This tube chills drinking water on its way to a carbonator. It lies inside an aluminium plate, 711 wide and 483 deep, that is poured round it. The plate slopes up 10 degrees to the rear. Datum: middle of its lower front edge, which is at y = 48, z = 178 in the cabinet.

Water at up to 9 bar and 24 °C enters from below at x = -253, cabinet y = 24, through a stem ending at z = 150. It leaves upwards at x = 305, cabinet y = 10, ending at z = 275. Both ends take fittings for 3/8 inch hose.

Another coil shares the lower half of the plate, from x = -97 to 273 and back to y = 444. Syrup tubes lie above, from 17 mm over the plate's underside. Get at least 3 m of tube into the plate, most of it under the ice, on the left. One per machine, 2,000 a year.

Aluminium will be poured round the tube, and drinking water runs through it, so it is stainless 304. The tube is 9.53 mm outside with a 0.9 mm wall, which suits 3/8 inch fittings. At 9 bar the wall sees only 0.9 × 3.9 / 0.9 = 4 MPa.

It lies 8.5 mm above the plate's underside, which leaves 3.7 mm of aluminium below it and about 4 mm under the syrup tubes. From the inlet it makes five passes at 36 mm pitch. An odd number ends at the rear, where the tube can cross behind the other coil at y = 455 and come forward at x = 305. That puts about 3.1 m in the plate.

Every bend has the same 18 mm radius, half the pitch, so one bending die makes the whole coil and two bends form each return. Outside the plate the ends turn plumb, to meet their hoses straight.

The model, in FreeCAD:

```python
"""Water coil."""

import math
import FreeCAD as App
import Part
from FreeCAD import Vector

SUPPLY_Y = 24
SLOPE, PLATE_Y, PLATE_Z = 10, 48, 178
PLATE_L = 483
WATER_D, WATER_WALL, WATER_LAYER, WATER_Y, WATER_MARGIN = 9.53, 0.9, 8.5, 10, 28
WATER_IN, WATER_OUT, WATER_PITCH, WATER_PASSES = -253, 305, 36, 5  # chills the water before the carbonator
PLUMB = Vector(0, math.sin(math.radians(SLOPE)), math.cos(math.radians(SLOPE)))  # upright, as the cold plate sees it


def tail(x, y, layer):
    """The point of a layer of the cold plate that lies at y of the cabinet."""
    return Vector(x, (y - PLATE_Y + layer * PLUMB.y) / PLUMB.z, layer)


TANK_Z = 352
TANK_IN_Z = 25  # water jets in above the upper level
INLET_Z = 162
BARB_SEAT = 2
LINK_LENGTH = 91
ELBOW_DROP = 9
LINK_Z = TANK_Z + TANK_IN_Z - ELBOW_DROP - LINK_LENGTH


def rounded_line(points, r):
    """A line through the points, with a radius at each inner one."""
    edges, here = [], points[0]
    for a, b, c in zip(points, points[1:], points[2:]):
        into, out = (b - a).normalize(), (c - b).normalize()
        half = into.getAngle(out) / 2
        reach = r * math.tan(half)
        start, end = b - into * reach, b + out * reach
        if (start - here).Length > 0.001:
            edges.append(Part.LineSegment(here, start).toShape())
            middle = b + (out - into).normalize() * (r / math.cos(half) - r)
            edges.append(Part.Arc(start, middle, end).toShape())
            bend_start = start
        else:  # two bends that meet make one U-turn
            edges[-1] = Part.Arc(bend_start, here, end).toShape()
        here = end
    edges.append(Part.LineSegment(here, points[-1]).toShape())
    return Part.Wire(edges)


def make_bent_tube(points, r, d, wall):
    """Tube through the points, with bends of radius r."""
    path = rounded_line(points, r)
    outer, inner = [
        path.makePipeShell([Part.Wire(Part.Circle(points[0], points[1] - points[0], radius).toShape())], True, False)
        for radius in (d / 2, d / 2 - wall)
    ]
    return outer.cut(inner)


def risen(point, z):
    """The point plumb above another, at z of the cabinet."""
    return point + PLUMB * (z - PLATE_Z - point.dot(PLUMB))


def passes(x, pitch, count, layer, front, back):
    """The corners of a serpentine that starts at the front."""
    return [Vector(x + k * pitch, y, layer) for k in range(count) for y in (front, back)[:: (-1) ** k]]


def water_coil():
    inlet, outlet, back = tail(WATER_IN, SUPPLY_Y, WATER_LAYER), tail(WATER_OUT, WATER_Y, WATER_LAYER), PLATE_L - WATER_MARGIN
    snake = [*passes(WATER_IN, WATER_PITCH, WATER_PASSES, WATER_LAYER, WATER_MARGIN, back)[1:], Vector(WATER_OUT, back, WATER_LAYER)]
    return [risen(inlet, INLET_Z - 12), inlet, *snake, outlet, risen(outlet, LINK_Z - BARB_SEAT)], WATER_PITCH / 2, WATER_D, WATER_WALL


result = make_bent_tube(*water_coil())
Part.show(result)
```
